- Holds 10 litres of crop spray under a drone and must drain dry.
- Datum: centre of the tank's top, z up, y aft.
- It hangs on four 9 mm pins at (±110, ±101) that reach down to z = -22. Bolts with 16 mm washers come from below.
- Legs leave 315 mm between them. Screw heads overhead reach down to z = 3. Below z = -175, stay within 80 mm of the centre fore and aft, and below z = -186 within 65 mm, clear of the pump and its brackets. A 16 mm bar crosses behind at y = 125, z = -174.
- Outlet: a neck with a 24 mm spigot and 36 mm flange, at the bottom centre, z = -200.
- Filler: a neck with a 74 mm spigot and 84 mm flange. Its 90 mm cap must clear the frame's edge at y = 178.
- A hard landing puts 81 N on each pin.
- Sun and farm chemicals. 300 a year.

HDPE resists farm chemicals, and rotation moulding makes a closed hollow body from a simple two-part mould, which suits 300 a year. The wall is 3 mm. Plain HDPE turns brittle in the sun and would crack, so the moulding powder must be a UV-stabilised grade.

The body is 310 x 284 mm and 200 mm high. Its lower part narrows to a bowl, which drains to the outlet and clears the pump. A groove 26 mm wide runs up each corner and ends under a 22 mm high lug. It gives a tool access to the bolt, and being open downward and outward it releases from the mould. HDPE shrinks tight on the cores that form the grooves and the lug holes, and parallel sides would hold them fast. Both therefore have 1 degree of draft: the groove widens downward from 26 mm, the holes upward from 12 to 12.8 mm.

The lug holes are 12 mm over 9 mm pins, so moulding shrinkage can move them 1.5 mm. A spout 120 mm wide carries the filler aft to y = 228, where the cap clears the frame by 5 mm. On a level floor a film would stay in the spout unless the drone is tipped forwards. The spout's floor therefore falls 3 degrees towards the bowl, which is 8 mm over its 146 mm. Its forward end lies 5 mm above the bowl's rim, which leaves room for the rounding under it. Both neck openings are sawn after moulding.

The part in CadQuery (millimetres):

```python
"""Tank. The brief's datum, the centre of its top, lies at z = 494 here."""

from math import hypot
import cadquery as cq

TANK_TOP, TANK_BELT, TANK_EDGE, TANK_WALL = 494, 415, 16, 3
TANK_ROWS = [(TANK_BELT, 155, 142, 70), (394, 151, 138, 69), (371, 137, 126, 66), (345, 110, 102, 58), (319, 73, 68, 44), (294, 28, 26, 22)]  # z, half width, half depth, corner
HANGER_AT, RECESS_ANGLE, RECESS_W, RECESS_RIM = (110, 101), 55, 26, 5  # a groove up each corner
EAR_T, EAR_HOLE, RECESS_EDGE = 22, 12, 4  # the lug over it
SPOUT_Y, SPOUT_W, SPOUT_Z, SPOUT_TOP, SPOUT_EDGE, SPOUT_BLEND = 228, 120, 420, 473, 10, 4  # filler; its floor leaves the body at SPOUT_Z
SPOUT_FALL = 3  # the floor's slope towards the bowl, in degrees
DRAFT = 0.0175  # 1 degree, as mm per mm: lets the grooves and lug holes leave the mould
NECK = dict(d=80, pitch=3, high=24, bore=64, flange=84, spigot=74)  # M80 x 3
OUTLET = dict(d=28, pitch=2, high=16, bore=18, flange=36, spigot=24)  # M28 x 2
OUTLET_Z = TANK_ROWS[-1][0] - OUTLET["high"]
NECK_SEAT = cq.Plane(origin=(0, SPOUT_Y, SPOUT_TOP), xDir=(1, 0, 0), normal=(0, 0, 1))
OUTLET_SEAT = cq.Plane(origin=(0, 0, TANK_ROWS[-1][0]), xDir=(1, 0, 0), normal=(0, 0, -1))


def grid(x, y):
    """Four points, one in each quarter."""
    return [(sx * x, sy * y) for sx in (1, -1) for sy in (1, -1)]


HANGERS = grid(*HANGER_AT)


def rounded(x, y, corner):
    """A rounded rectangle from its half width and half depth."""
    return cq.Sketch().rect(2 * x, 2 * y).vertices().fillet(corner).reset()


def new_edges(combined, *originals):
    """The edges where the originals meet: those that lie on no edge of theirs."""
    old = cq.Compound.makeCompound([e for o in originals for e in o.edges().vals()])
    return combined.edges().filter(
        lambda e: cq.Vertex.makeVertex(*e.positionAt(0.5).toTuple()).distance(old) > 1e-3
    )


def tank_recesses(grow=0.0):
    """The pockets under the four lugs, open outward and downward. They widen downward."""
    drop = TANK_TOP - OUTLET_Z
    top_w = RECESS_W + 2 * grow
    low_w = RECESS_W + 2 * (grow + DRAFT * drop)
    return (
        cq.Workplane("XY", origin=(RECESS_W, 0, TANK_TOP - EAR_T + grow))
        .slot2D(2 * RECESS_W + top_w, top_w)
        .workplane(offset=-drop)
        .slot2D(2 * RECESS_W + low_w, low_w)
        .loft()
        .faces(">Z")
        .edges()
        .fillet(RECESS_EDGE + grow)
        .rotate((0, 0, 0), (0, 0, 1), RECESS_ANGLE)
        .translate((*HANGER_AT, 0))
        .mirror("XZ", union=True)
        .mirror("YZ", union=True)
    )


def tank_bowl_rows(wall):
    """The bowl's sections, moved inward by a wall."""
    rows = []
    for k, (z, x, y, corner) in enumerate(TANK_ROWS):
        above, below = TANK_ROWS[max(k - 1, 0)], TANK_ROWS[min(k + 1, len(TANK_ROWS) - 1)]
        run, drop = (above[1] + above[2] - below[1] - below[2]) / 2 * (k > 0), above[0] - below[0]
        lift = wall if k == len(TANK_ROWS) - 1 else wall * run / hypot(run, drop)
        inward = (wall * hypot(run, drop) - lift * run) / drop
        rows.append((z + lift, x - inward, y - inward, corner - inward))
    return rows


def tank_body(wall=0.0):
    """The tank's outside, or with a wall the room in it."""
    _, half_x, half_y, corner = TANK_ROWS[0]
    floor_z, spout_w = SPOUT_Z + wall, SPOUT_W - 2 * wall
    below_floor = (  # all below the sloping floor
        cq.Workplane("XY", origin=(0, half_y, floor_z))
        .rect(SPOUT_Y, 2 * SPOUT_Y)
        .extrude(-SPOUT_Y)
        .rotate((0, half_y, floor_z), (1, half_y, floor_z), SPOUT_FALL)
    )
    spout = (
        cq.Workplane("XY", origin=(0, SPOUT_Y / 2, OUTLET_Z))
        .slot2D(SPOUT_Y + spout_w, spout_w, 90)
        .extrude(SPOUT_TOP - OUTLET_Z - wall)
        .cut(below_floor)
        .edges("not |Z")
        .fillet(SPOUT_EDGE - wall)
    )
    upper = (
        cq.Workplane("XY", origin=(0, 0, TANK_BELT))
        .placeSketch(rounded(half_x - wall, half_y - wall, corner - wall))
        .extrude(TANK_TOP - TANK_BELT - wall)
        .faces(">Z")
        .edges()
        .fillet(TANK_EDGE - wall)
    )
    sections = [
        face.outerWire()
        for z, x, y, r in tank_bowl_rows(wall)
        for face in rounded(x, y, r).moved(cq.Location((0, 0, z)))
    ]
    bowl = upper.union(cq.Workplane(obj=cq.Solid.makeLoft(sections)))
    whole = new_edges(bowl.union(spout), bowl, spout).fillet(SPOUT_BLEND + wall)
    recesses = tank_recesses(wall)
    body = new_edges(whole.cut(recesses), whole, recesses).fillet(RECESS_RIM - wall)
    hole_r, hole_h = EAR_HOLE / 2 + wall, EAR_T + 1
    for x, y in HANGERS:
        body = body.cut(
            cq.Solid.makeCone(hole_r, hole_r + DRAFT * hole_h, hole_h, cq.Vector(x, y, TANK_TOP - hole_h))
        )
    return body


result = tank_body().cut(tank_body(TANK_WALL))
for seat, sizes in ((NECK_SEAT, NECK), (OUTLET_SEAT, OUTLET)):
    result = result.cut(cq.Workplane(seat).circle(sizes["spigot"] / 2).extrude(-2 * TANK_WALL))
```
